A planetary carrier in a robot joint needs a plate to close it, hold the far ends of its three planet pins and run in the lower bearing. Depths count from the face that meets the carrier's posts: the 2 mm pins, ground to m6, enter 2.9 mm on radius 6.147, each pressing sideways with about 136 N at peak torque, and three M1.6 × 6 screws with 3 × 1.6 mm heads come from below on radius 6, midway between the pins. The 17 × 23 × 4 mm bearing lies from 0.7 to 4.7 mm deep; a rotor nose 6.6 mm across turns in the middle, and the rotor's floor is at 5.2 mm, so neither pins nor screws may come out below. Greased, 300 rpm, ten a year.

The plate must grip hardened pins and carry a bearing, so it is steel C45, turned. The pin holes are drilled and reamed last, in one set-up with the part held on its journal, which keeps them true to the bearing; a reamer alone would follow a hole drilled out of place.

It is 4.7 mm thick: a 17.01 mm journal 4 mm long for a press fit, and an 18.2 mm collar of 0.7 mm that stops the bearing on its inner ring only.

The pin holes are reamed 2.9 mm deep and drilled to 3.4 mm. In an H7 hole an m6 pin can be anything from 0.008 mm tight to 0.008 mm loose, so it goes in with retaining compound. The 1.3 mm left below them is a floor that no pin can pass, so a loose pin can't reach the rotor 0.5 mm away.

The screw heads sit in counterbores 3.3 mm wide and 1.9 mm deep, 0.3 mm below the face. That leaves 2.8 mm of plate under the heads and 3.2 mm of screw in the posts. The screws need thread locker, as a head that backs out 0.8 mm rubs on the rotor. The 7.2 mm bore clears the rotor's nose by 0.3 mm a side; a wider one would thin the 0.75 mm wall beside the counterbores.

CAD program (FreeCAD, mm):

```python
"""Carrier plate. Closes the carrier, grips the pins and runs in the 6703.
Heights run up from its lower face; the face that meets the posts is at 4.7"""

import FreeCAD as App
import Part
from FreeCAD import Vector
from math import cos, radians, tan

CARRIER_BEARING = (17, 23, 4)  # 6703-2RS
PIN_D = 2
M16_CLEAR = 1.8
LEAD_IN = 0.3
MODULE, PRESSURE_ANGLE, SHIFT = 0.4, 20, 0.4  # sun and ring are shifted
SUN_TEETH = 12
PLANET_TEETH = 18
PLANETS = 3
ALPHA = radians(PRESSURE_ANGLE)
WORKING_INVOLUTE = tan(ALPHA) - ALPHA + 2 * SHIFT * tan(ALPHA) / (SUN_TEETH + PLANET_TEETH)
WORKING_ANGLE = (3 * WORKING_INVOLUTE) ** (1 / 3) - 0.4 * WORKING_INVOLUTE
ORBIT_R = round(MODULE * (SUN_TEETH + PLANET_TEETH) / 2 * cos(ALPHA) / cos(WORKING_ANGLE), 3)  # centre distance of the shifted mesh
PIN_REAMED = 2.9
PIN_CORE_D = PIN_D - 0.1
PIN_DRILLED = 3.4
POST_SCREW_R = 6
PLATE_JOURNAL_D, PLATE_COLLAR_D, PLATE_COLLAR_T, PLATE_BORE = CARRIER_BEARING[0] + 0.01, 18.2, 0.7, 7.2
PLATE_CBORE = (3.3, 1.9)
CARRIER_PLATE_T = CARRIER_BEARING[2] + PLATE_COLLAR_T


def half_section(*points):
    """A turned piece's half section, from (diameter, height) corners."""
    corners = [Vector(d / 2, 0, z) for d, z in points]
    return Part.Face(Part.makePolygon(corners + corners[:1]))


width, axis = CARRIER_BEARING[2], Vector(0, 0, 1)
plate = half_section(
    (PLATE_BORE + 2 * LEAD_IN, 0), (PLATE_JOURNAL_D - 2 * LEAD_IN, 0),
    (PLATE_JOURNAL_D, LEAD_IN), (PLATE_JOURNAL_D, width), (PLATE_COLLAR_D, width),
    (PLATE_COLLAR_D, CARRIER_PLATE_T), (PLATE_BORE, CARRIER_PLATE_T),
    (PLATE_BORE, LEAD_IN)).revolve(Vector(0, 0, 0), axis, 360)

for i in range(PLANETS):
    # The pins' H7 holes are blind, so that no pin can walk out onto the rotor
    turn = App.Rotation(axis, i * 360 / PLANETS)
    pin = turn.multVec(Vector(ORBIT_R, 0, CARRIER_PLATE_T))
    plate = plate.cut(Part.makeCylinder(PIN_D / 2, PIN_REAMED, pin, -axis))
    plate = plate.cut(Part.makeCylinder(PIN_CORE_D / 2, PIN_DRILLED, pin, -axis))

    turn = App.Rotation(axis, (i + 0.5) * 360 / PLANETS)
    screw = turn.multVec(Vector(POST_SCREW_R, 0, 0))
    plate = plate.cut(Part.makeCylinder(M16_CLEAR / 2, CARRIER_PLATE_T, screw))
    plate = plate.cut(Part.makeCylinder(PLATE_CBORE[0] / 2, PLATE_CBORE[1], screw))

result = plate
Part.show(result)
```
